A farm drone needs a hopper for 100 kg of fertiliser, at least 120 litres, 20,000 a year. Positions are across, rearward and up from the ground below the rotors' centre. A battery tub above ends at 618 mm up and 24 mm back, and the frame behind it at 52 mm back. The filler must open behind them, under a lid 495 × 350 mm inside, at most 917 mm up. On each side the hopper must clear a rear arm and two landing legs. The arm is a level 60 mm tube, 84 mm wide at its root, which leaves the frame at (±196, 64, 805) and runs outward, turned 50° to the rear. The legs are 32 mm tubes on lines from (±389, −391, 20) to (±216, −222, 742) and from (±389, 430, 20) to (±216, 106, 742). The feeder's inlet below is 203 × 239 mm inside, centred 54 mm ahead, with its rim at 271 mm and six M4 screws at 264 mm. Load cells hold the hopper by M6 studs: two from above at (±186, −140, 609), with 76 mm square backing plates inside, and two from below on 50 mm rubber pads at (±60, 293, 402), whose cells stand on a crossbar between the rear legs. The lid's hinges take four M4 screws at (±70, 68, 889) and (±96, 68, 889), and its catch holds on an M4 screw at (0, 408, 895). A junction box sits on the front by two M4 screws at (±42, −204, 544), and a cable clip by one at (−29, −191, 323). Landings double the load. Fertiliser, sun and hosing attack it.

HDPE resists fertiliser, and blowing makes such a large hollow body in one piece, without joints to seal. Plain HDPE turns brittle in the sun, so the grade must be UV-stabilised. The body fills the space under the tub, bulges sideways to 820 mm and rises behind the frame to a neck at 914 mm. It holds about 134 litres.

The mould's halves part sideways. Neck and outlet are trimmed after blowing, and the holes are drilled. Edges have 20 mm radii, since blown plastic thins in sharp corners. The wall is 3.7 mm nominal, and the wings, which stretch furthest, will come out thinner.

The outlet collar, 200 × 236 mm, enters the inlet with 1.4 mm of play all round, because blown sizes vary. A level keel gives the rear pads an upright seat. It may hold back some granules, as may the lower flanks, which slope by only 18 to 24°.

The model, in build123d:

```python
"""Hopper."""

import math
from collections import namedtuple
from functools import cache
from build123d import *

def rect(x0, x1, y0, y1, r=0):
    return [(x0, y0, r), (x1, y0, r), (x1, y1, r), (x0, y1, r)]


def centred(w, h, r=0):
    return rect(-w / 2, w / 2, -h / 2, h / 2, r)


def symmetric(half):
    """Corners with x >= 0, and their mirror images."""
    return [*half, *((-x, *rest) for x, *rest in reversed(half) if x)]


BOTH = (1, -1)
X, Y, Z = Vector(1, 0, 0), Vector(0, 1, 0), Vector(0, 0, 1)
CLEAR = {3: 3.4, 4: 4.5, 5: 5.5, 6: 6.6, 8: 9}
TRACK, SKID_Z, HOOP_LEAN = 778, 20, 13.5
LEG_TOP, LEG_TOPS, LEG_FEET = 742, {"front": -222, "rear": 106}, {"front": -391, "rear": 430}
BAR_UP = {"front": 502, "rear": 314}
HOPPER_R, HOPPER_BLEND, HOPPER_WALL = 20, 10, 3.7
HOPPER_TOP, HOPPER_FRONT = [(0, -183, 592), (225, -179, 588), (225, 90, 588)], [(0, -183, 592), (225, -179, 588), (0, -190, 365)]
HOPPER_BODY = [*HOPPER_TOP, (0, 120, 592), HOPPER_FRONT[2], (258, -183, 368), (258, 40, 368), (390, -105, 476), (390, 50, 476), (390, -105, 496), (390, 50, 496),
               (100, 328, 472), (0, 330, 470), (84, -152, 292), (0, -154, 290), (84, 44, 292), (0, 46, 290)]
HOPPER_COLUMN = [(0, 78, 860), (110, 80, 858), (238, 228, 856), (238, 250, 856), (75, 396, 858), (0, 398, 860), (246, 226, 725), (50, 440, 790), (0, 441, 791),
                 (0, 78, 500), (100, 81, 502), (204, 242, 500), (50, 440, 560), (0, 441, 559), (70, 250, 452), (0, 250, 450)]
KEEL_Z = 422  # of the points that the keel is drawn on; its flat, which stands on the rear pads, lies HOPPER_R lower
HOPPER_BELLY = [(0, 322, KEEL_Z), (86, 320, KEEL_Z), (0, 220, KEEL_Z), (86, 220, KEEL_Z), (190, 222, 456), (0, 474, 505), (255, 469, 525), (255, 310, 515),
                (0, 474, 590), (255, 469, 585), (255, 290, 585), (180, 210, 586), (0, 210, 590)]
NECK, NECK_Z = [(120, 68, 30), (245, 220, 25), (245, 256, 25), (82, 408, 30)], (850, 914)
COLLAR, COLLAR_Z = [(100, -172, 30), (100, 64, 30)], (257, 300)
LID_HINGES = 83
LID_CATCH_Z = 895
CELL_AT = (186, -140)
PAD_CELL_X = 60
JUNCTION_Z = 492
JUNCTION_FEET = [(42, 52), (-42, 52)]
CLIP_EYE = (-15, 0)
CUT = Mode.SUBTRACT
Bore = namedtuple("Bore", "at along d depth tap thread ream sink", defaults=(0, 0, 0, 0))


def outline(corners, plane=Plane.XY):
    """A sketch through corners (x, y) or (x, y, radius)."""
    if sum(a[0] * b[1] - a[1] * b[0] for a, b in zip(corners, [*corners[1:], corners[0]])) < 0:
        corners = corners[::-1]
    points, arcs = [Vector(c[0], c[1]) for c in corners], []
    for k, (p, corner) in enumerate(zip(points, corners)):
        r = corner[2] if len(corner) > 2 else 0
        a, b = (points[k - 1] - p).normalized(), (points[(k + 1) % len(points)] - p).normalized()
        half = math.acos(max(-1, min(1, a.dot(b)))) / 2
        arcs.append((p + a * r / math.tan(half), p + (a + b).normalized() * (r / math.sin(half) - r), p + b * r / math.tan(half)) if r else (p,))
    edges = []
    for arc, following in zip(arcs, arcs[1:] + arcs[:1]):
        if len(arc) > 1:
            edges.append(Edge.make_three_point_arc(*arc))
        if (arc[-1] - following[0]).length > 1e-6:
            edges.append(Edge.make_line(arc[-1], following[0]))
    return plane * Face(Wire(edges))


def grow(sketch, way, draft, mode):
    facing = sketch if sketch.normal_at().dot(way) > 0 else -sketch
    extrude(facing, amount=way.length, taper=draft, mode=mode)


def pad(corners, z0, z1, draft=0, plane=Plane.XY, mode=Mode.ADD):
    """Extrudes a sketch from z0 to z1; it narrows toward z1 by the draft."""
    grow(outline(corners, plane.offset(z0)), plane.z_dir * (z1 - z0), draft, mode)


def spin(corners, plane=Plane.XY, mode=Mode.ADD):
    """Revolves a sketch of (r, z) about the plane's axis."""
    revolve(outline(corners, Plane(plane.origin, plane.x_dir, -plane.y_dir)), Axis(plane.origin, plane.z_dir), mode=mode)


def revolved(corners, plane=Plane.XY):
    with BuildPart() as p:
        spin(corners, plane)
    return p.part


def faceted(half, radius):
    """A body of flat facets with rounded edges: the hull of balls on these points and their mirror images."""
    with BuildPart() as p:
        ConvexPolyhedron(symmetric(half))
        offset(amount=radius, kind=Kind.ARC)
    return p.part


def drill(bores):
    """Drilled holes with their points; threads are plain, at the major diameter."""
    tools = []
    for b in bores:
        r = (b.ream or b.d) / 2
        mouth = [(b.tap / 2, 0), (b.tap / 2, b.thread), (r, b.thread)] if b.tap else [(r, 0)]
        if b.sink:
            mouth[:1] = [(b.sink / 2, 0), (mouth[0][0], b.sink / 2 - mouth[0][0])]
        tools.append(revolved([(0, 0), *mouth, (r, b.depth), (0, b.depth + 0.3 * b.d)], Plane(b.at, z_dir=b.along)))
    add(tools, mode=CUT)


def facet(points, radius, inside):
    """The outer plane of a faceted body's face on three of its points."""
    a, b, c = map(Vector, points)
    normal = (b - a).cross(c - a).normalized()
    normal *= math.copysign(1, normal.dot(a - Vector(inside)))
    return Plane(a + normal * radius, z_dir=normal)


def seat_on(plane, near, x_dir):
    return Plane(Vector(near).project_to_plane(plane), Vector(x_dir) - plane.z_dir * plane.z_dir.dot(Vector(x_dir)), plane.z_dir)


def hoop_frame(s):
    return Plane((s * TRACK / 2, 0, SKID_Z), Y, (math.cos(math.radians(HOOP_LEAN)), 0, s * math.sin(math.radians(HOOP_LEAN))))


def leg_way(end):
    return Vector(LEG_TOPS[end] - LEG_FEET[end], LEG_TOP).normalized()


def on_leg(end, down):
    return Vector(LEG_TOPS[end], LEG_TOP) - leg_way(end) * down


def tee_frame(end, s):
    """At the crossbar's end, x along the bar, with the leg in the xy plane; and the leg's angle from x."""
    hoop = hoop_frame(s)
    up = hoop.from_local_coords(leg_way(end)) - hoop.origin
    at = hoop.from_local_coords(on_leg(end, (LEG_TOP - BAR_UP[end]) / leg_way(end).Y))
    return Plane(at, -X * s, (-X * s).cross(up)), up.get_angle(-X * s)


def bar_frame(end):
    centre = tee_frame(end, 1)[0].origin
    return Pos(0, centre.Y, centre.Z)


def inset(half, by):
    """A convex symmetric outline, moved in."""
    corners = symmetric(half)
    points, moved = [Vector(c[:2]) for c in corners], []
    for k, (q, corner) in enumerate(zip(points, corners)):
        a, b = (points[k - 1] - q).normalized(), (points[(k + 1) % len(points)] - q).normalized()
        moved.append((*tuple(q + (a + b) * by / abs(a.cross(b).Z))[:2], max(corner[2] - by, 0)))
    return moved


@cache
def hopper_body(wall=0):
    """As blown, before neck and outlet are trimmed. It is drawn oversize and moved in, which blends its hollow edges."""
    with BuildPart() as p:
        for points in (HOPPER_BODY, HOPPER_COLUMN, HOPPER_BELLY):
            add(faceted(points, HOPPER_R + HOPPER_BLEND))
        pad(inset(NECK, -HOPPER_BLEND), NECK_Z[0], NECK_Z[1] + 40)
        pad(inset(COLLAR, -HOPPER_BLEND), COLLAR_Z[1], COLLAR_Z[0] - 40)
        offset(amount=-HOPPER_BLEND - wall)
    return p.part


HOPPER_INSIDE = (0, 0, 480)


def cell_seat(s):
    return seat_on(facet([(s * x, y, z) for x, y, z in HOPPER_TOP], HOPPER_R, HOPPER_INSIDE), (s * CELL_AT[0], CELL_AT[1], 608), X)


def junction_foot(s):
    return seat_on(facet([(s * x, y, z) for x, y, z in HOPPER_FRONT], HOPPER_R, HOPPER_INSIDE), (s * JUNCTION_FEET[0][0], -204, JUNCTION_Z + JUNCTION_FEET[0][1]), X)


CLIP_SEAT = seat_on(facet([HOPPER_FRONT[2], (0, -154, 290), (-258, -183, 368)], HOPPER_R, HOPPER_INSIDE), (-14, -193, 322), X).location
CLIP_SCREW = Plane(CLIP_SEAT * Pos(*CLIP_EYE))
RIM_Z = 264
RIM_SCREWS = [*(Plane((s * 28, COLLAR[0][1], RIM_Z), z_dir=-Y) for s in BOTH), *(Plane((s * COLLAR[0][0], y, RIM_Z), z_dir=X * s) for s in BOTH for y in (-125, 15))]
HINGE_SCREWS = [Plane((s * LID_HINGES + x, NECK[0][1], 889), z_dir=-Y) for s in BOTH for x in (-13, 13)]
LID_STUD = Plane((0, NECK[-1][1], LID_CATCH_Z), z_dir=Y)
KEEL_SEATS = {s: Plane((s * PAD_CELL_X, bar_frame("rear").position.Y, KEEL_Z - HOPPER_R), X, -Z) for s in BOTH}
HOPPER_HOLES = [Bore(seat.origin, -seat.z_dir, d, HOPPER_WALL + 2) for seats, d in (([*map(cell_seat, BOTH), *KEEL_SEATS.values()], CLEAR[6]), ([*HINGE_SCREWS, LID_STUD], CLEAR[4]),
                                                                                    ([junction_foot(s) for s in BOTH], 5), ([*RIM_SCREWS, CLIP_SCREW], 6)) for seat in seats]


@cache
def make_hopper():
    with BuildPart() as p:
        add(hopper_body())
        pad(centred(2000, 2000), COLLAR_Z[0], NECK_Z[1], mode=Mode.INTERSECT)
        add(hopper_body(HOPPER_WALL), mode=CUT)
        drill(HOPPER_HOLES)
    return p.part


result = make_hopper()
```
